A toy robot's chassis has two identical side pieces, 60,000 a year, that a child presses together with its neighbours and can pull apart.

Positions are in mm from the piece's centre, rearward and up:
- Wheel axle, 7.4 mm, turns at (-10, -20).
- Motor unit, on the left piece: two pegs at (-20, 10) and (-10, 20). Its 7.4 mm shaft passes freely at (-10, 10), and so do three more 7.7 mm pegs at (0, 10), (-10, 0) and (-10, -10). On the right piece only its lead passes, in a 7 mm bush at (-1.4, 10).
- Cross members at (10, -20) and (20, 10); a brace joins from outside at (20, 10).
- A post is pinned to the front face at height -20.
- The rear bar offers only a 7.6 mm hole, at height -20.
- Holes are 7.6 mm with 8.4 mm mouths, on a 10 mm grid. Spare joints are welcome for other builds.
- Room: 5.1 mm inward and 5.5 mm outward of the middle plane; post and bar faces stand 25 mm from the centre.
- Load: 3 N of weight at the axle. At stall the motor shaft's 84 N mm act through a gear of 10 mm radius: 84 / 10 = 8.4 N fore or aft at (-10, 0) on the two pegs, and as much back on the axle.

The joints lie round the edge of a 50 mm square and the motor shaft needs an open middle, so the piece is a frame of 10 mm bars round a 30 mm window. The motor pegs are 14 mm apart, and the 8.4 N act 15 mm below their middle, so each hole takes at most 8.4 x 15 / 14 + 8.4 / 2 = 13 N, which is little.

It is moulded in ABS and parted at mid-thickness, so both faces are alike and one mould serves left and right. Pockets between the holes leave a 1.6 mm web, which avoids thick lumps that would sink. The eight pockets nearest the front face are only 2 mm deep. At the 4.2 mm of the others they would come within 0.01 mm of the blind holes there, a skin that will not fill; at 2 mm the wall is 0.8 mm.

Fourteen holes go through. The two front corners have none, because the blind holes in the front face are 7.8 mm deep there and would break into them. A third front hole, at mid-height, does run into its cross hole. Its mouth is too shallow for a pin, so it takes only a peg, and only while the cross hole is empty.

The rear bar brings no pin, so the frame carries two hollow pegs on that face, 7.66 mm across three lands and 4.8 mm long.

CAD program (CadQuery, mm):

```python
"""Square frame B, drawn from its centre: x runs rearward, y up and z through the thickness."""

from math import cos, radians, sin, tan
import cadquery as cq

PITCH = 10
HALF = PITCH / 2
BAR, BAR_R = 9.9, 0.4  # width of a rod at its parting line, and the blend on its corners
DRAFT = 1
PIN_DRAFT = 0.6
BORE = 7.6  # every pin hole of the system
MOUTH, MOUTH_DEEP = 8.4, 0.7
SHALLOW_MOUTH = 0.15  # where two holes cross at a rod's end
SHORT_SOCKET, CROSSING_DEEP = 7.8, 7  # end holes; the last runs into a cross hole
PEG = BORE + 0.06
LOBE_RELIEF, LOBE_SHIFT = 0.12, 0.36  # depth and offset of the arcs between the lands
PEG_BORE, PEG_LONG = 5.2, 4.8
PEG_ROOT = 0.3
LEAD_IN = 0.4
LAND, FIT_DRAFT = 2.8, 2  # a fit is straight for this length from the parting, and drafted beyond
POCKET = [(-1.4, 3.75), (0, 1.95), (1.4, 3.75)]  # corings between two holes
SHALLOW_POCKET = 2  # depth of a coring beside a blind hole; leaves a 0.8 mm wall
WEB = 1.6
COUNT = 5  # holes along each side
END = COUNT * HALF


def row(count):
    return [PITCH * (k - (count - 1) / 2) for k in range(count)]


def turned(workplane, outline):
    """A solid of revolution about the workplane's y from (radius, y) corners."""
    return workplane.polyline(outline).close().revolve(360, (0, 0, 0), (0, 1, 0))


def slab(size, radius, draft=DRAFT):
    """A rounded square drawn both ways from the parting plane z = 0."""
    outline = cq.Sketch().rect(size, size).vertices().fillet(radius)
    return (
        cq.Workplane("XY")
        .placeSketch(outline)
        .extrude(HALF, taper=draft)
        .mirror("XY", union=True)
    )


def relief(long):
    return long * tan(radians(FIT_DRAFT))


def pin_hole():
    """A through hole with a wider mouth at each end."""
    step = HALF - MOUTH_DEEP
    half = [
        (0, HALF + 0.6),
        (MOUTH / 2, HALF + 0.6),
        (MOUTH / 2 - 0.03, step),
        (BORE / 2 + relief(step - LAND), step),
        (BORE / 2, LAND),
    ]
    return turned(cq.Workplane("XZ"), half + [(r, -z) for r, z in half[::-1]])


def socket(deep, mouth=MOUTH_DEEP, out=0.1):
    """A blind pin hole in the front face."""
    land = LAND - HALF
    front = cq.Plane(origin=(-END, 0, 0), xDir=(0, 1, 0), normal=(0, 0, 1))
    return turned(
        cq.Workplane(front),
        [
            (0, out),
            (MOUTH / 2, out),
            (MOUTH / 2, 0.05),
            (MOUTH / 2 - 0.03, -mouth),
            (BORE / 2 + relief(-land - mouth), -mouth),
            (BORE / 2, land),
            (BORE / 2, -deep),
            (0, -deep),
        ],
    )


def peg():
    """A hollow peg that stands on the rear face, with three lands, one of them on +y."""
    tip = PEG_LONG - LEAD_IN
    body = turned(
        cq.Workplane("YX", origin=(END, 0, 0)),
        [
            (0, -PEG_ROOT),
            (PEG / 2 + relief(tip - LAND + PEG_ROOT), -PEG_ROOT),
            (PEG / 2, tip - LAND),
            (PEG / 2, tip),
            (PEG / 2 - LEAD_IN / 2, PEG_LONG),
            (PEG_BORE / 2 + 0.1, PEG_LONG),
            (PEG_BORE / 2, 0),
            (0, 0),
        ],
    )
    slope = tan(radians(PIN_DRAFT))
    end = PEG / 2 - LEAD_IN * slope + LOBE_SHIFT - LOBE_RELIEF
    foot = end + (PEG_LONG + PEG_ROOT) * slope
    for turn in range(0, 360, 120):
        y, z = LOBE_SHIFT * cos(radians(turn)), LOBE_SHIFT * sin(radians(turn))
        lobe = turned(
            cq.Workplane("YX", origin=(END, y, z)),
            [(0, -PEG_ROOT), (foot, -PEG_ROOT), (end, PEG_LONG), (0, PEG_LONG)],
        )
        body = body.intersect(lobe)
    return body


def coring(turn, web=WEB):
    """Three-cornered pockets in both faces: turn 0 is the +y side of a place, 180 its -y side."""
    return (
        cq.Workplane("XY", origin=(0, 0, -HALF - 0.1))
        .polyline(POCKET)
        .close()
        .extrude(HALF + 0.1 - web / 2, taper=DRAFT)
        .mirror("XY", union=True)
        .rotate((0, 0, 0), (0, 0, 1), turn)
    )


def cut_at(body, feature, places):
    """Cuts a feature from the body, once at each place."""
    shape = feature.val()
    return body.pushPoints(places).eachpoint(lambda loc: shape.moved(loc), combine="cut")


xs = ys = row(COUNT)
top = ys[-1]
holes = [
    (x, y)
    for x in xs
    for y in ys
    if (abs(x) == top or abs(y) == top) and (x, abs(y)) != (xs[0], top)
]

# The frame and its window
size = 2 * top + BAR
frame = slab(size, BAR_R).cut(slab(size - 2 * BAR, 0.3, -DRAFT))
frame = cut_at(frame, pin_hole(), holes)

# Corings between neighbouring holes
between = row(COUNT - 1)
for turn in (0, 180):
    frame = cut_at(frame, coring(turn), [(x, y) for x in between for y in (top, -top)])
    frame = cut_at(frame, coring(turn + 90), [(top, y) for y in between])
front = [(xs[0], y) for y in between]
frame = cut_at(frame, coring(270), front)
# nearest the front face, beside its blind holes
frame = cut_at(frame, coring(90, PITCH - 2 * SHALLOW_POCKET), front)

# Two pegs at the rear, blind holes in the front
for y in (top, -top):
    frame = frame.union(peg().translate((0, y, 0)))
    frame = frame.cut(socket(SHORT_SOCKET).translate((0, y, 0)))
frame = frame.cut(socket(CROSSING_DEEP, SHALLOW_MOUTH))

result = frame
```
